Design the piece that fixes the end of a cable drag chain beside a machine's deck. Take the midpoint between two neighbouring M6 threads, 25 mm apart along y, as the datum. The deck ends 12.5 mm from it in x, and the chain must run along y outside that edge, with its centreline at x = 32. The chain's end bracket has a floor 27 mm wide, from y = 15 to 32, and takes two M3 screws at (27, 25) and (37, 25) that reach 3.5 mm past the floor. The same piece, fixed under the moving bridge, also holds the chain's other end, which hangs from its underside. Chain and cable pull with about 5 N. The room is dry, and 40 are needed a year.

An L-shaped flat plate does both ends: one leg lies along the M6 pair, the other reaches out past the deck's edge under the chain. Being flat, it takes the chain on either face and can be laser cut from 6 mm 6061, then tapped and anodised.

The M3 screws bite 3.5 mm into the plate and need no nuts, which would be awkward to hold under an overhang. For strength it is ample: 5 N at 32 mm on an 18 x 6 section gives 160/108 = 1.5 MPa.

The outer leg is 18 mm wide and ends at x = 46, so it carries the bracket's full 27 mm width. The M6 holes are 6.6 mm, which leaves a little play to line up the chain. All corners are rounded to 3 mm, because cables and hands pass here.

The model, in build123d:

```python
"""Chain foot."""

from build123d import *

Z = Vector(0, 0, 1)
CLEARANCE = {2: 2.4, 2.5: 2.9, 3: 3.4, 4: 4.5, 6: 6.6}
GRID = 25
LINK_SCREW_SIDE = 5
CHAIN_FOOT_THICK = 6
CHAIN_FOOT_OUT = 32


def facing(way, points, across=None):
    """Places on a face that looks along way."""
    return [Location(Plane(origin=p, x_dir=across, z_dir=way)) for p in points]


def drill(way, points, d, deep):
    with Locations(*facing(way, points)):
        Cylinder(d / 2, deep, align=(Align.CENTER, Align.CENTER, Align.MAX), mode=Mode.SUBTRACT)


with BuildPart() as foot:
    with BuildSketch() as outline:
        Polygon((-10, -23), (10, -23), (10, GRID - 9), (CHAIN_FOOT_OUT + 14, GRID - 9), (CHAIN_FOOT_OUT + 14, GRID + 9), (-10, GRID + 9), align=None)
        fillet(outline.vertices(), 3)
    extrude(amount=CHAIN_FOOT_THICK)
    drill(Z, [(0, side * GRID / 2, CHAIN_FOOT_THICK) for side in (-1, 1)], CLEARANCE[6], CHAIN_FOOT_THICK)
    drill(Z, [(CHAIN_FOOT_OUT + side * LINK_SCREW_SIDE, GRID, CHAIN_FOOT_THICK) for side in (-1, 1)], 3, CHAIN_FOOT_THICK)

result = foot.part
```
